This body joins the two guides of a measuring machine's cross slide: with x, y and z from the column's axis and the arm's height, an upright 120 × 150 mm column (long side in y) passes at x 0 and a level 60 × 70 mm arm runs along y at x 115. Two column roller frames seat at z −111 and 241 (M8 at x ±48, y ±114) and two arm frames at y ±161 (M8 at x 93 and 137, z ±89), while the side toward the arm carries a sensor plate (M4 at y 0, z 119 and 231) whose 84 × 18 mm sensors reach through to the column at z 175, a circuit board (M3, 70 mm apart in y and 110 mm in z, about y 66, z 172) and an M8 end stop at y −78, z −49. The outstretched arm loads it with 210 N·m, and 20 are needed a year.

Column and arm leave only 25 mm between them, from x 60 to 85. A 16 mm web fits there, with 4 mm of air to the column and 5 mm to the arm. From it, two flanges run back on either side of the column and two run forward above and below the arm. The flanges carry the frames' screws on their centre lines.

Both channels are open, so the piece can be sand cast in A356 without a core, parting in the middle of the web. The flanges are 20 and 22 mm thick at the parting and taper by 1° a side.

Only the four frame seats need facing. The M8 threads there are 20 mm deep. The frames must stand square to each other, so their dowel holes are reamed last, through the bolted frames.

A 26 × 92 mm window lets the sensors through with 4 mm to spare all round.

The model, in CadQuery:

```python
"""Slide body."""

import math
import cadquery as cq

ARM_X = 115
DRAFT = 1  # of the sand castings
Z_BOLT, Z_DOWEL = (48, 114), (20, 114)
Y_BOLT, Y_DOWEL = (22, 89), (0, 89)
Z_FRAMES_Z, Y_FRAMES_Y = (-111, 241), 161  # their inner faces, from the arm's axis and the column's
WEB_X, Z_FLANGE_X, Y_FLANGE_X = (64, 80), -58, 150
PARTING = sum(WEB_X) / 2
Z_FLANGE, Y_FLANGE = (103, 125), (79, 99)
SENSOR_SCREW = 56
Z_SENSOR_Z = 175
SENSOR_WINDOW = (26, 92)
WINDOW_R = 8
BOARD_AT = (66, 172)
BOARD_HOLES = (110, 70)
Y_PIN_AT = (-78, -49)
PITCH = {3: 0.5, 4: 0.7, 8: 1.25}
POINT = 0.3  # height of a drill's point over its diameter
LEAD_IN = 0.5


def corners(x, y):
    return [(i * x, j * y) for i in (-1, 1) for j in (-1, 1)]


def drawn(x, draft=DRAFT):
    """What the draft takes off a side at this distance from the parting."""
    return abs(x - PARTING) * math.tan(math.radians(draft))


def channel(flange, back, root, tip):
    """Section of a channel: the back and front of its web, and the tips of its flanges."""
    inner, outer = flange
    half = [
        (back, outer - drawn(back)),
        (PARTING, outer),
        (tip, outer - drawn(tip)),
        (tip, inner + drawn(tip)),
        (root, inner + drawn(root)),
    ]
    return half + [(x, -y) for x, y in half[::-1]]


def window(x):
    w, h = SENSOR_WINDOW
    return (
        cq.Workplane("YZ", origin=(x, 0, Z_SENSOR_Z))
        .rect(w - 2 * WINDOW_R, h - 2 * WINDOW_R)
        .offset2D(WINDOW_R + drawn(x, 2 * DRAFT))
        .val()
    )


def cutter(line):
    return cq.Workplane("XZ").polyline(line).close().revolve(360, (0, 0), (0, 1)).val()


def tapped(d, depth):
    core, deep = round(d - PITCH[d] + 0.001, 1), depth + 3 * PITCH[d]
    return cutter([(0, -0.5), (d / 2, -0.5), (d / 2, depth), (core / 2, depth), (core / 2, deep), (0, deep + POINT * core)])


def reamed(d, depth):
    core, deep, r = d - 0.2, depth + 1, d / 2
    return cutter([(0, -0.5), (r + LEAD_IN + 0.5, -0.5), (r, LEAD_IN), (r, deep), (core / 2, deep), (0, deep + POINT * core)])


def holes(plane, points, tool):
    """Cutters at these points of a plane whose normal points into the piece."""
    return cq.Workplane(plane).pushPoints(points).eachpoint(lambda loc: tool.moved(loc), True)


# A web with one channel round the column and one round the arm; it parts in the middle of the web.
column = (
    cq.Workplane("XY", origin=(0, 0, Z_FRAMES_Z[0]))
    .polyline(channel(Z_FLANGE, WEB_X[1], WEB_X[0], Z_FLANGE_X))
    .close()
    .extrude(Z_FRAMES_Z[1] - Z_FRAMES_Z[0])
    .edges("|Z")
    .filter(lambda e: abs(e.Center().x - WEB_X[0]) < 0.1)
    .fillet(5)
)
arm = (
    cq.Workplane("XZ")
    .polyline(channel(Y_FLANGE, WEB_X[0], WEB_X[1], Y_FLANGE_X))
    .close()
    .extrude(Y_FRAMES_Y, both=True)
    .edges("|Y")
    .filter(lambda e: abs(e.Center().x - WEB_X[1]) < 0.1)
    .fillet(5)
)
sensor_window = cq.Solid.makeLoft([window(x) for x in (WEB_X[0], PARTING, WEB_X[1])], True)
body = column.union(arm).cut(cq.Workplane(obj=sensor_window))

# Seats of the frames
seat_screw, seat_dowel = tapped(8, 20), reamed(6, 14)
for z, way in zip(Z_FRAMES_Z, (1, -1)):
    seat = cq.Plane((0, 0, z), (1, 0, 0), (0, 0, way))
    body = body.cut(holes(seat, corners(*Z_BOLT), seat_screw))
    body = body.cut(holes(seat, [(Z_DOWEL[0], s * Z_DOWEL[1]) for s in (-1, 1)], seat_dowel))
for side in (-1, 1):
    seat = cq.Plane((ARM_X, side * Y_FRAMES_Y, 0), (1, 0, 0), (0, -side, 0))
    body = body.cut(holes(seat, corners(*Y_BOLT), seat_screw))
    body = body.cut(holes(seat, [(Y_DOWEL[0], s * Y_DOWEL[1]) for s in (-1, 1)], seat_dowel))

# Holes in the web: sensor, board and pin
web = cq.Plane((WEB_X[1], 0, 0), (0, 0, 1), (-1, 0, 0))
sensor_points = [(Z_SENSOR_Z + s * SENSOR_SCREW, 0) for s in (-1, 1)]
board_points = [(BOARD_AT[1] + z, BOARD_AT[0] + y) for z, y in corners(BOARD_HOLES[0] / 2, BOARD_HOLES[1] / 2)]
body = body.cut(holes(web, sensor_points, tapped(4, 9)))
body = body.cut(holes(web, board_points, tapped(3, 7)))
body = body.cut(cq.Workplane("YZ", origin=(WEB_X[0], *Y_PIN_AT)).circle(8 / 2).extrude(WEB_X[1] - WEB_X[0]))

result = body
```
